Design the first gear on a toy's motor, which runs at 9,000 rpm in both directions. Distances are from the motor's front face. A 4 mm boss stands 0.7 mm high round the shaft, and the shaft, 1 mm and knurled, ends at 3.1 mm. The pinion drives an acetal wheel at a ratio of 4:1 and 6.75 mm between centres. That wheel has 36 teeth of module 0.3, 20 degrees, with a profile shift of -0.4 and teeth thinned by 0.06 mm. Its teeth lie from 1.25 to 3.1 mm. Another gear sweeps close past the shaft's end from 3.55 mm on.

The motor gives 0.31 mN m at most, but a wheel stopped by a cat's paw sends back about 2 mN m. Light grease, room temperature, 200,000 a year.

Ratio and centres call for nine teeth with a shift of +0.4, which also thickens their roots. So many small teeth a year are moulded, and I take nylon, which runs well against acetal.

With a full-height tooth this shift would leave a tip only 0.07 mm wide. I shorten the addendum to 0.9 of the module, and the tip keeps about 0.13 mm.

The bore is 0.98 mm, pressed on the 1 mm knurl, with a small lead-in. About 0.6 mm of nylon is left between bore and tooth roots. The pinion is 2.2 mm long, from 0.9 to 3.1 mm: it clears the boss by 0.2 mm, covers the wheel's whole face and ends with the shaft, 0.45 mm below the gear that passes over it.

At 2 mN m the teeth carry 2 / 1.35 = 1.5 N, about 9 MPa at the root.

CAD program (CadQuery, mm):

```python
"""Pinion. Z runs along the shaft, away from the motor, whose front face is at Z = 4.3."""

from math import acos, cos, degrees, pi, radians, sin, tan
import cadquery as cq

MODULE = 0.3
PINION_Z = 9
SHIFT = 0.4
PINION_ADDENDUM, DEDENDUM, ROOT_ROUND = 0.9, 1.3, 0.1  # the first two in modules
SHAFT_R = 0.5
PINION_SPAN = (5.2, 7.4)
PRESS = 0.01


def polar(r, angle):
    return r * cos(radians(angle)), r * sin(radians(angle))


def teeth(count, z):
    """Involute outline at height z, 20 degrees, with a tooth on +X. Pinions are shifted out."""
    pitch, pressure = MODULE * count / 2, radians(20)
    base, tip, root = pitch * cos(pressure), pitch + MODULE * (PINION_ADDENDUM + SHIFT), pitch - MODULE * (DEDENDUM - SHIFT)

    def half_angle(r):
        roll = acos(min(base / r, 1))
        return degrees((MODULE * (pi / 2 + 2 * SHIFT * tan(pressure))) / (2 * pitch) + tan(pressure) - pressure - tan(roll) + roll)

    step, foot = 360 / count, root + ROOT_ROUND
    middle = (max(base, foot) + tip) / 2
    outline = cq.Workplane("XY", origin=(0, 0, z)).moveTo(*polar(foot, -half_angle(foot)))
    for at in (k * step for k in range(count)):
        outline = (
            outline
            .threePointArc(polar(middle, at - half_angle(middle)), polar(tip, at - half_angle(tip)))
            .lineTo(*polar(tip, at + half_angle(tip)))
            .threePointArc(polar(middle, at + half_angle(middle)), polar(foot, at + half_angle(foot)))
            .threePointArc(polar(root, at + step / 2), polar(foot, at + step - half_angle(foot)))
        )
    return outline.close()


def make_pinion():
    start, end = PINION_SPAN
    return (
        teeth(PINION_Z, start)
        .moveTo(0, 0)
        .circle(SHAFT_R - PRESS)
        .extrude(end - start)
        # A lead-in at the start of the bore
        .edges(cq.selectors.NearestToPointSelector((0, 0, start)))
        .chamfer(0.1)
    )


result = make_pinion()
```
